One floor a year for a walking combat robot. It carries battery and electronics, and must insulate them from the metal frame. Mass limit: 90 g.

x runs rearward from the weapon's axis, y from the middle; heights are from the floor's underside.
- Side plates: 178 mm apart.
- Three bars below, 8 mm wide, at x = 204, 255 and 356, with M3 threads at y = ±75.
- Circuit board: four M3 screws at x = 259 ± 37.5, y = ±27.5.
- Battery: 134 mm across the robot, 46 long, 24 high, 330 g, centred at x = 327. Two 16 mm straps at y = ±35 tie it down; it must not slide sideways.
- Rear cover: screws to two M3 blocks at y = ±77. Their faces are centred at x = 378.8, 42 mm up, and lean back 20 degrees. The floor's rear end goes between blocks and cover.
- Controllers and receiver are taped on.

Insulation and mass point to plastic. In 1.5 mm polycarbonate the blank, 247 x 176 mm, weighs about 78 g; in aluminium it would be about 176 g. Polycarbonate also takes knocks, and bends hot over a simple form, which suits a single piece.

The width of 176 mm leaves 1 mm to each side plate. The rear wall rises at 70 degrees for 46 mm, to lie flat on the leaning blocks. A front wall, 30 mm long, rises at 40 degrees. Both bends have a 3 mm inside radius.

Two tabs, 28 mm wide and 11 mm high, are folded up out of the floor and stop the battery sideways, with 0.5 mm at each end. Four slots let the straps pass underneath. At sharp inside corners polycarbonate cracks when knocked, so these slots and the windows round the tabs are cut with a 2 mm cutter, which rounds every inside corner to 1 mm. The slots are 19 mm long: in 17 mm, the round ends would leave a 16 mm strap only 15 mm along the slot's side. The gaps beside each tab run 1 mm past the start of its bend, so their round ends lie in the flat floor.

The battery lies between bars 101 mm apart. With its weight in mid-span the floor sags about 0.6 mm, so it needs no ribs.

The model, in build123d:

```python
"""Tray."""

import math
from build123d import *

def polar(radius, angle, start=(0, 0)):
    return start[0] + radius * math.cos(math.radians(angle)), start[1] + radius * math.sin(math.radians(angle))


CLEAR = {3: 3.4, 4: 4.5}
PLATE = 3
BOOM_Y, BOOM_GAP = 108, 21
BOOM_OUTER_Y = BOOM_Y + PLATE + BOOM_GAP
BAY = 43
OUTER_Y = BOOM_OUTER_Y + PLATE
BAY_Y = OUTER_Y - BAY
INNER_Y = BAY_Y - PLATE
BAR = 8
FLOOR_BARS = ((204, 34), (255, 34), (356, 34))  # the middle one lies under the board
TRAY_T, TRAY_W, TRAY_X, TRAY_BEND_R = 1.5, 2 * INNER_Y - 2, (198, 362), 3
TRAY_Z = FLOOR_BARS[0][1] + BAR / 2
TRAY_WALLS = ((40, 30), (70, 46))  # angle and length of the nose and tail walls
TRAY_SCREW_Y = 75
BATTERY = (46, 134, 24)
BATTERY_X = 327
STOP_W, STOP_H, STOP_R, STOP_GAP, STOP_WINDOW = 28, 11, 1.5, 0.5, (32, 14)  # a tab is folded up from the tray at each end of the pack
STOP_Y = BATTERY[1] / 2 + STOP_GAP - STOP_R  # where its bend starts
STRAP_W, STRAP_T, STRAP_Y = 16, 1, 35
CUTTER = 2  # it rounds the inside corners, where polycarbonate would crack
BOARD_X = 259
BOARD_HOLES = [(u * 37.5, v * 27.5) for u in (-1, 1) for v in (-1, 1)]


def on_wall(along, out):
    """A place up the tray's tail wall from its bend, and out from its outer face."""
    angle, radius = TRAY_WALLS[1][0], TRAY_BEND_R + TRAY_T
    return polar(along, angle, polar(radius + out, angle - 90, (TRAY_X[1], TRAY_Z + radius)))


WALL_ANGLE, WALL = TRAY_WALLS[1]
HOOD_SCREW_BELOW = 5
HOOD_SCREW_Y = 77


def holes(diameters):
    """A sketch of round holes {point: diameter}."""
    with BuildSketch() as circles:
        for point, d in diameters.items():
            with Locations(point):
                Circle(d / 2)
    return circles.sketch


TRAY_HOLES = dict.fromkeys([(x, side * TRAY_SCREW_Y) for x, _ in FLOOR_BARS for side in (-1, 1)] + [(BOARD_X + u, v) for u, v in BOARD_HOLES], CLEAR[3])
STRAP_SLOTS = [(BATTERY_X + end * (BATTERY[0] / 2 + STRAP_T), side * STRAP_Y) for end in (-1, 1) for side in (-1, 1)]
STRAP_SLOT = (STRAP_W + 1 + CUTTER, CUTTER)  # the strap passes between the round ends


def wall_place(along, out, y, angle):
    """A place on the tail wall, with its z at this angle of the side view."""
    (x, z), (ux, uz), (vx, vz) = on_wall(along, out), polar(1, angle - 90), polar(1, angle)
    return Location(Plane((x, y, z), x_dir=(ux, 0, uz), z_dir=(vx, 0, vz)))


def folded(leg, other_leg, radius, thickness):
    """The section of a right-angled bend, with its outer corner at the origin and its legs along +x and +y."""
    with BuildSketch() as angle:
        Polygon((0, 0), (leg, 0), (leg, thickness), (thickness, thickness), (thickness, other_leg), (0, other_leg), align=None)
        fillet(angle.vertices().sort_by_distance((0, 0, 0))[0], radius + thickness)
        fillet(angle.vertices().sort_by_distance((thickness, thickness, 0))[0], radius)
    return angle.sketch


with BuildPart() as tray:
    with BuildSketch(Plane.XZ):
        with BuildLine():
            for hand, x, (angle, length) in zip((-1, 1), TRAY_X, TRAY_WALLS):
                centre, rims = (x, TRAY_BEND_R + TRAY_T), []
                for r in (TRAY_BEND_R, TRAY_BEND_R + TRAY_T):
                    bend = [polar(r, hand * angle * k / 2 - 90, centre) for k in range(3)]
                    rims.append(polar(length, 90 - hand * (90 - angle), bend[2]))
                    ThreePointArc(*bend)
                    Line(bend[2], rims[-1])
                Line(*rims)
            for z in (0, TRAY_T):
                Line((TRAY_X[0], z), (TRAY_X[1], z))
        make_face()
    extrude(amount=TRAY_W / 2, both=True)
    extrude(holes(TRAY_HOLES), TRAY_T, mode=Mode.SUBTRACT)
    with BuildSketch():
        with Locations(*STRAP_SLOTS):
            SlotOverall(*STRAP_SLOT, rotation=90)
    extrude(amount=TRAY_T, mode=Mode.SUBTRACT)
    with Locations(*[Pos(0, 0, -TRAY_Z) * wall_place(WALL - HOOD_SCREW_BELOW, 0, side * HOOD_SCREW_Y, WALL_ANGLE - 90) for side in (-1, 1)]):
        Cylinder(CLEAR[3] / 2, 3 * TRAY_T, mode=Mode.SUBTRACT)
    for side in (-1, 1):
        with BuildSketch():
            with Locations((BATTERY_X, side * (STOP_Y + STOP_WINDOW[1] / 2))):
                Rectangle(STOP_WINDOW[0] - CUTTER, STOP_WINDOW[1])
            # the gaps beside the tab end in a half circle, just past the start of its bend
            with Locations(*[(BATTERY_X + end * (STOP_WINDOW[0] - CUTTER) / 2, side * (STOP_Y + (STOP_WINDOW[1] - CUTTER / 2) / 2)) for end in (-1, 1)]):
                SlotOverall(STOP_WINDOW[1] + CUTTER / 2, CUTTER, rotation=90)
        extrude(amount=TRAY_T, mode=Mode.SUBTRACT)
        corner = Plane((BATTERY_X, side * (STOP_Y + STOP_R + TRAY_T), 0), x_dir=(0, -side, 0), z_dir=(-side, 0, 0))
        extrude(corner * folded(STOP_R + 2 * TRAY_T, STOP_H, STOP_R, TRAY_T), STOP_W / 2, both=True)

result = tray.part
```
